The right tail panel of a drone hides its rudder servo behind a flush cover in the lower skin. We need the frame inside the skin that this cover is screwed to, 100 a year.

Take the middle of the cover, at the outer surface, as datum. The skin is 0.6 mm plastic, slightly curved, with an opening of 53 × 57 mm. The cover is 52 × 56 and 2.5 thick, with four 2.2 × 9.5 tapping screws on 44 × 48. The servo hangs on the cover and must pass through with it: its body is 32 × 35.5, offset 5 along the 52 mm side, and its lugs and their posts reach 50 mm along the 56 mm side, within 5 mm of the centreline. At its 2.5 N m peak the servo pulls its rod with about 114 N. Keep within 12 mm of the surface. Outdoor use.

The skin is far too thin to hold a screw or a 114 N pull, so the frame spreads both. Its outline is 64 × 68 mm, which laps the skin by 5.5 mm all round for bonding. I sinter it in PA12 because its underside has to follow the curved skin while the cover's seat stays flat.

That seat lies 2.6 mm in, so the 2.5 mm cover ends up flush to about 0.6 mm: it is flat and the skin is curved, so one end lies a little deep and the corners of the other stand a little proud. The opening inside is a cross, made of 36 × 53 and 49 × 40 mm. The long arm lets the servo's 50 mm lugs through, the wide arm takes its offset body, and the four corners that remain carry the screws.

Plain corners would be about 4.4 mm thick. A 6 mm boss on each raises the hole's end to 10.5 mm from the surface, so a screw gets 7 mm of thread in a 1.7 mm pilot hole. That matters for a cover that is opened for every servo check.

CAD program (build123d, mm):

```python
"""Right tail servo frame, drawn in the tail panel's axes: x up the panel, y aft, z from the lower skin to the upper one.
The middle of the cover, at the outer surface, lies at about (174, 1251, -14)."""

import math
from collections import namedtuple
from functools import cache
from build123d import *

Panel = namedtuple("Panel", "lead trail crown belly hinge start end horn")
CREST = 0.32  # where a section is thickest
SKIN = 0.6
SEAM, BOND = 0.08, 0.12  # half a glue line between two rims; glue line under a skin
TAIL = Panel((1100, 0.195), (1376, 0.04), 0.06, 0.06, 0.72, 105, 675, 190)  # section and ruddervator
WEB_AHEAD = 14
SERVO_AHEAD = 62
COVER, COVER_X, COVER_SEAT, COVER_SCREWS = (52, 56, 2.5), -16, 2.6, (44, 48)


def mix(a, b, part):
    return a + (b - a) * part


def spline(points, ways=None):
    return Edge.make_spline([Vector(p) for p in points], ways, parameters=list(range(len(points))), scale=False)


def outline(*runs, patches=1):
    """A closed wire: a spline through each run of points, in so many lengths, and straight lines from run to run."""
    edges = []
    for run, following in zip(runs, runs[1:] + runs[:1]):
        if len(run) > 1:
            curve, step = spline(run).geom_adaptor(), (len(run) - 1) // patches
            ways = [Vector(curve.DN(k, 1)) for k in range(len(run))]
            edges += [spline(run[k:k + step + 1], [ways[k], ways[k + step]]) for k in range(0, len(run) - 1, step)]
        if (Vector(run[-1]) - Vector(following[0])).length > 1e-6:
            edges.append(Edge.make_line(run[-1], following[0]))
    return Wire(edges)


def chord_y(panel, x, part):
    return mix(panel.lead[0] + panel.lead[1] * x, panel.trail[0] + panel.trail[1] * x, part)


def nose_curve(run, bluntness):
    """Height from 1 at the crest (run 0) to 0 at a round front edge (-1) or a creased rear one (1)."""
    square = max(1 - run * run, 0)
    return mix(square, math.sqrt(square) if run < 0 else (math.sqrt(square + 0.04) - 0.2) / (math.sqrt(1.04) - 0.2), bluntness)


def foil_curve(run):
    """The same for a wing section: run is -1 at the leading edge and 1 at the trailing edge."""
    return nose_curve(run, 0.9) if run < 0 else 1 - (math.hypot(run, 0.5) - 0.5) / (math.hypot(1, 0.5) - 0.5)


def crest_run(part):
    return (part - CREST) / (CREST if part < CREST else 1 - CREST)


def foil_height(panel, x, side):
    return (chord_y(panel, x, 1) - chord_y(panel, x, 0)) * (panel.crown if side > 0 else panel.belly)


def foil_point(panel, x, part, side, depth=0.0):
    """A point of the upper (side 1) or lower (-1) surface at that part of the chord, depth under the paint."""
    def at(s):
        return Vector(x, chord_y(panel, x, s), side * (SEAM + SKIN * s + foil_height(panel, x, side) * foil_curve(crest_run(s))))
    aft = (at(part + 1e-7) - at(part)).normalized()
    return at(part) + Vector(0, aft.Z, -aft.Y) * (side * depth)


def foil_spot(panel, x, y, side, depth=0.0):
    """The plane that touches the surface at x, y; its normal points outward."""
    part = (y - chord_y(panel, x, 0)) / (chord_y(panel, x, 1) - chord_y(panel, x, 0))
    here, aft, outboard = (foil_point(panel, x + dx, part + ds, side, depth) for dx, ds in ((0, 0), (0, 1e-4), (1, 0)))
    return Plane(here, x_dir=outboard - here, z_dir=(outboard - here).cross(aft - here) * side)


def foil_run(panel, x, side, depth=0.0, front=0.0, back=1.0):
    return [foil_point(panel, x, mix(math.sqrt(front), math.sqrt(back), k / 20) ** 2, side, depth) for k in range(21)]


def foil_section(panel, x, depth=0.0, front=0.0, back=1.0):
    return outline(foil_run(panel, x, 1, depth, front, back), foil_run(panel, x, -1, depth, front, back)[::-1])


def panel_room(panel, x0, x1, depth=SKIN + BOND, front=0.0, back=0.9):
    return Solid.make_loft([foil_section(panel, x, depth, front, back) for x in (x0, x1)], True)


def corners(across, along):
    return [(i * across / 2, j * along / 2) for i in (1, -1) for j in (-1, 1)]


Control = namedtuple("Control", "hinge length servo horn_x web")


@cache
def control(panel):
    """Hinge plane (the control surface's upper face), its length, the servo's seat, the horn's place and the rear web's plane."""
    a, b = (foil_point(panel, x, panel.hinge, 1) for x in (panel.start, panel.end))
    axis = (b - a).normalized()
    hinge = Plane(a, x_dir=axis, z_dir=axis.cross(foil_point(panel, (panel.start + panel.end) / 2, 1, 1) - a))
    under = foil_spot(panel, panel.horn, chord_y(panel, panel.horn, panel.hinge) - SERVO_AHEAD, -1)
    servo = Plane(under.origin, x_dir=axis, z_dir=axis * under.z_dir.dot(axis) - under.z_dir)
    web = Plane((a.X, a.Y - WEB_AHEAD, 0), x_dir=(axis.X, axis.Y, 0), z_dir=(axis.Y, -axis.X, 0))
    return Control(hinge, (b - a).length, servo, (under.origin - a).dot(axis), web)


CUT, KEEP = Mode.SUBTRACT, Mode.INTERSECT


def boss(d, z0, z1, at=((0, 0),), mode=Mode.ADD):
    """A round boss from z0 to z1 at each of the places."""
    places = [p if isinstance(p, Location) else Pos(*p) for p in at]
    with Locations(*[p * Pos(0, 0, (z0 + z1) / 2) for p in places]):
        Cylinder(d / 2, z1 - z0, mode=mode)


def bore(d, z0, z1, at=((0, 0),)):
    boss(d, z0, z1, at, CUT)


COVER_HOLES = [(COVER_X + x, y) for x, y in corners(*COVER_SCREWS)]


def servo_frame(panel):
    """Bedded inside the lower skin; the cover is screwed to its corners."""
    seat = control(panel).servo
    with BuildPart() as frame:
        with BuildSketch(seat.offset(-1)):
            with Locations((COVER_X, 0)):
                RectangleRounded(COVER[0] + 12, COVER[1] + 12, 8)
                Rectangle(COVER[0] - 16, COVER[1] - 3, mode=CUT)
                Rectangle(COVER[0] - 3, COVER[1] - 16, mode=CUT)
        extrude(amount=8)
        with BuildSketch(seat.offset(COVER_SEAT)):
            with Locations((COVER_X, 0)):
                RectangleRounded(COVER[0] + 0.6, COVER[1] + 0.6, 4.3)
        extrude(amount=-4, mode=CUT)
        screws = [seat.location * Pos(*hole) for hole in COVER_HOLES]
        boss(6, 6, 10.5, screws)
        bore(1.7, 0, 10.5, screws)
        add(panel_room(panel, panel.horn - 70, panel.horn + 40, front=0.1), mode=KEEP)
    return frame.part


@cache
def make_right_tail_servo_frame():
    return servo_frame(TAIL)


result = make_right_tail_servo_frame()
```
